This plate ties a quadcopter's four arms together and carries its electronics. Datum: aircraft centre, on the arms' top face; y points aft.

- Below: four arms, 16 mm wide, at 36.8 degrees to the cross axis. On each, M4 bolts rise at 34 and 68 mm from the centre and end in this plate, 4 mm up. Dowels of 3 mm stand 2 mm proud at 42 and 60 mm; another plate already locates them.
- Above: boards on four M3 at 30.5 mm square, centred. Thermal pads of 8 x 56 mm lie at x ±23.
- 6 mm standoffs with M3 threads at (0, 68), (±33, 68), (±24, 111) and (±21, 152).
- A video transmitter on M2 at 25.5 mm square, centred at y 108. Also offer 20 and 30.5 mm squares at y 100.

Each arm lifts with 43 N, 232 mm out, putting up to 250 N on a bolt. Keep it light. 50 a year.

The plate must be stiff at the arms, flat on top and light elsewhere. I rout it from 4 mm 7075-T6, so the bolts end flush and get 4 mm of thread. At 250 N over roughly 30 mm² of thread, that is 8 MPa.

The outline spreads into four horns over the arms, draws in between them, and runs aft as a narrowing tail under the standoffs.

Pockets 3 mm deep lighten the underside and leave a closed 1 mm skin on top for the thermal pads. They stay clear of the arm bolts and standoffs, which keep the full thickness. The transmitter's screw heads sit inside the pockets. The thin skin is the weak spot if a tool is dropped on it.

The dowel holes are blind, 3.1 mm wide and 2.6 mm deep. They clear the pins, since a second tight pattern would fight the plate that locates them.

The model, in CadQuery:

```python
"""Middle plate."""

import math
import cadquery as cq

PLATE = 4
MOTOR_X, MOTOR_Y = 186, 139
CORNERS = [(1, -1), (-1, -1), (-1, 1), (1, 1)]
ARM_ANGLES = [math.degrees(math.atan2(b * MOTOR_Y, a * MOTOR_X)) for a, b in CORNERS]
M2_CLEAR = 2.4
M3_CLEAR = 3.4
WAIST_X, WAIST_Y = 33, 68
BAY_X, BAY_Y = 24, 111
TAIL_X, TAIL_Y = 21, 152
REAR_POSTS = [(s * WAIST_X, WAIST_Y) for s in (1, 0, -1)] + [(s * BAY_X, BAY_Y) for s in (1, -1)]
TAIL_POSTS = [(s * TAIL_X, TAIL_Y) for s in (1, -1)]
PLATE_EDGE = 0.8
EDGE_BREAK = 0.3  # round the underside and the mouths of its pockets
MIDDLE_OUTLINE = [(32.5, -38, 8), (58, -57, 4), (69, -40, 4), (48, 0, 70), (69, 40, 4), (58, 57, 4), (42, 72, 15), (33, 115, 60), (29, 160, 6)]
CENTRE_HOLE = 18
STACK = 30.5  # the standard 30.5 mm board pattern, M3
VIDEO_PATTERN, VIDEO_Y = 25.5, 108  # the standard 25.5 mm pattern, M2
SPARE_PATTERNS, SPARE_Y = ((20, M2_CLEAR), (30.5, M3_CLEAR)), 100
POCKET_DEPTH, POCKET_R = 3, 3.2
SIDE_POCKETS = [[(13, s), (53, s), (53, 31 * s)] for s in (1, -1)]
FRONT_POCKET, REAR_POCKET = ([(1, 10 * s), (35, 35 * s), (1, 35 * s)] for s in (-1, 1))
MIDDLE_POCKETS = [*SIDE_POCKETS, FRONT_POCKET, REAR_POCKET,
                  [(1, 37), (38, 37), (56, 51), (45, 62), (1, 62)],
                  [(7, 64), (27, 64), (27, 74), (38, 74), (33, 101), (1, 101), (1, 75)],
                  [(1, 103), (19, 103), (19, 117), (29.5, 117), (28.5, 129), (1, 129)],
                  [(1, 131), (28, 131), (27, 146), (15, 146), (15, 157), (1, 157)]]
ARM_BOLTS = (34, 68)
ARM_DOWELS = (42, 60)
DOWEL_BLIND = 3.1
DOWEL_DEPTH = 2.6


def rounded(corners):
    """A polygon from (x, y, corner radius)."""
    points = [c[:2] for c in corners]
    if sum(a[0] * b[1] - b[0] * a[1] for a, b in zip(points, points[1:] + points[:1])) < 0:
        points.reverse()
    shape = cq.Sketch().polygon(points + points[:1])
    for x, y, radius in corners:
        shape = shape.vertices(cq.selectors.NearestToPointSelector((x, y, 0))).fillet(radius).reset()
    return shape


def both_sides(half):
    """The outline whose half at +x is given."""
    return rounded(half + [(-c[0], *c[1:]) for c in reversed(half) if c[0]])


def turned(x, y, angle):
    a = math.radians(angle)
    return x * math.cos(a) - y * math.sin(a), x * math.sin(a) + y * math.cos(a)


def square(pitch, y=0):
    return [(a * pitch / 2, y + b * pitch / 2) for a, b in CORNERS]


BOLT_PLACES = [turned(s, 0, angle) for angle in ARM_ANGLES for s in ARM_BOLTS]
DOWEL_PLACES = [turned(s, 0, angle) for angle in ARM_ANGLES for s in ARM_DOWELS]


def plate_pockets(half):
    return [rounded([(s * x, y, POCKET_R) for x, y in corners]) for corners in half for s in (1, -1)]


MIDDLE_HOLES = {M3_CLEAR: REAR_POSTS + TAIL_POSTS + square(STACK), M2_CLEAR: square(VIDEO_PATTERN, VIDEO_Y)}
for spare, size in SPARE_PATTERNS:
    MIDDLE_HOLES[size] += square(spare, SPARE_Y)

pockets = cq.Workplane("XY").placeSketch(*plate_pockets(MIDDLE_POCKETS)).extrude(POCKET_DEPTH)

plate = (
    cq.Workplane("XY")
    .placeSketch(both_sides(MIDDLE_OUTLINE))
    .extrude(PLATE)
    .faces(">Z").edges().chamfer(PLATE_EDGE)
    .cut(pockets)
    .faces("<Z").edges().chamfer(EDGE_BREAK)
    .pushPoints([(0, 0)]).circle(CENTRE_HOLE / 2).cutBlind(PLATE)
)
for size, places in MIDDLE_HOLES.items():
    plate = plate.pushPoints(places).circle(size / 2).cutBlind(PLATE)

result = (
    plate
    .pushPoints(BOLT_PLACES).circle(4 / 2).cutBlind(PLATE)
    .pushPoints(DOWEL_PLACES).circle(DOWEL_BLIND / 2).cutBlind(DOWEL_DEPTH)
)
```
